- Keeps a strapped battery pack from sliding on the flat metal roof of a small quadcopter. Double-sided tape holds it to the roof.
- The roof, measured from the middle of its four screws at (±10, ±10), x left and y aft, has these openings, which should stay open:
  - centre slots 2.3 mm wide, from y −19.7 to −5.7 and from 7.7 to 28.7;
  - a slanted pair within x ±3.8 to ±7, y −6.2 to 7.6;
  - a stepped pair within x ±4.6 to ±8.6, y 12.6 to 32.2;
  - a pair of vents within x ±4.45 to ±6.95, y −27.8 to −13;
  - a notch for the battery leads within x ±3.4, from y 35.6 to the roof's rear edge.
- Screw heads, 3.5 mm across and 1.3 mm high, stand at (±10, ±10), (±10, −24.5) and (±7.3, 40). The pack must not rest on them.
- The pack and a camera press down with up to 6 N.
- Used outdoors, in damp air; 1,000 needed yearly.

Grip and give both point to rubber. The thickness comes from the screw heads: at 2 mm the pack rides 0.7 mm above their 1.3 mm. The outline draws in beside the four heads at (±10, ±10), passes them by 0.4 to 0.5 mm, and is 21 mm or more wide behind each pair. At the front a tongue 8.4 mm wide ends between two screws; the rear edge stops short of the last two.

The slots repeat the roof's, so they stay open; the outline passes the vents by 0.25 mm and ends at the notch. The top has a tread of sunk diamonds, 1 mm square and 0.3 mm deep, whose edges bite on the pack's wrapping. Diamonds that would cross the rim or a slot are left out. So are those that would come too near: `TREAD_MARGIN` is 0.45 mm from a diamond's flats, which leaves at least 0.24 mm of rubber beyond its points. With 0.25 mm, one point would end 0.09 mm from the rear centre slot, and the rule would allow as little as 0.04 mm: rubber so thin tears and leaves the edge ragged. Moulding gives outline, slots and tread in one shot. The underside is plain and flat, to lie fully on the roof.

The model, in build123d:

```python
"""Battery pad."""

from build123d import *

KEEL_SLOTS_Y, KEEL_SLOT_W = [(-19.7, -5.7), (7.7, 28.7)], 2.3
WAIST_SLOT = [(3.8, -6.2, 0.8), (7, -3.6, 0.8), (7, 7.6, 0.8), (3.8, 5, 0.8)]
TAIL_SLOT = [(4.6, 12.6, 0.8), (8.6, 16.2, 0.8), (8.6, 22, 0.8), (7, 23.8, 0.8), (7, 32.2, 0.8), (4.6, 32.2, 0.8)]
PAD_T = 2
PAD_OUTLINE = [(4.2, -24.3, 3.8), (4.2, -13.3, 1), (10.5, -6, 1), (10.5, 6, 1), (7.2, 10, 1), (10.8, 14.2, 1),
               (10.8, 30, 1), (5, 35.6, 1)]
TREAD_PITCH, TREAD_SIDE, TREAD_DEEP, TREAD_MARGIN = 2.3, 1, 0.3, 0.45  # margin from a diamond's flats; its points reach 0.21 further


def outline(corners):
    """A face through corners (x, y, radius)."""
    with BuildSketch() as sketch:
        Polygon(*[corner[:2] for corner in corners], align=None)
        for x, y, radius in corners:
            if radius:
                fillet(sketch.vertices().sort_by_distance((x, y, 0))[0], radius)
    face = sketch.face()
    return face if face.normal_at().Z > 0 else -face


def mirrored(half):
    return [(-x, y, radius) for x, y, radius in reversed(half)]


def lengthwise_slot(x, span, width):
    return Pos(x, sum(span) / 2) * SlotOverall(span[1] - span[0], width, rotation=90, mode=Mode.PRIVATE)


def pad_slots():
    """The slots that run through pad and roof alike."""
    return [*(lengthwise_slot(0, span, KEEL_SLOT_W) for span in KEEL_SLOTS_Y),
            *(outline(slot) for half in (WAIST_SLOT, TAIL_SLOT) for slot in (half, mirrored(half)))]


def tread_spots(plan):
    """The middles of the tread's diamonds that lie wholly on the pad."""
    box, half = plan.bounding_box(), TREAD_PITCH / 2
    rim = Compound(plan.edges())
    spots = [(i * half, j * half) for j in range(int(box.min.Y / half), int(box.max.Y / half) + 1)
             for i in range(int(box.min.X / half), int(box.max.X / half) + 1) if (i + j) % 2 == 0]
    return [spot for spot in spots if plan.is_inside(spot) and rim.distance_to(spot) > TREAD_SIDE / 2 + TREAD_MARGIN]


plan, slots = outline(PAD_OUTLINE + mirrored(PAD_OUTLINE)), pad_slots()
with BuildPart() as pad:
    with BuildSketch() as sketch:
        add(plan)
        add(slots, mode=Mode.SUBTRACT)
    extrude(amount=PAD_T)
    with BuildSketch(Plane.XY.offset(PAD_T)):
        with Locations(tread_spots(sketch.face())):
            Rectangle(TREAD_SIDE, TREAD_SIDE, rotation=45)
    extrude(amount=-TREAD_DEEP, mode=Mode.SUBTRACT)

result = pad.part
```
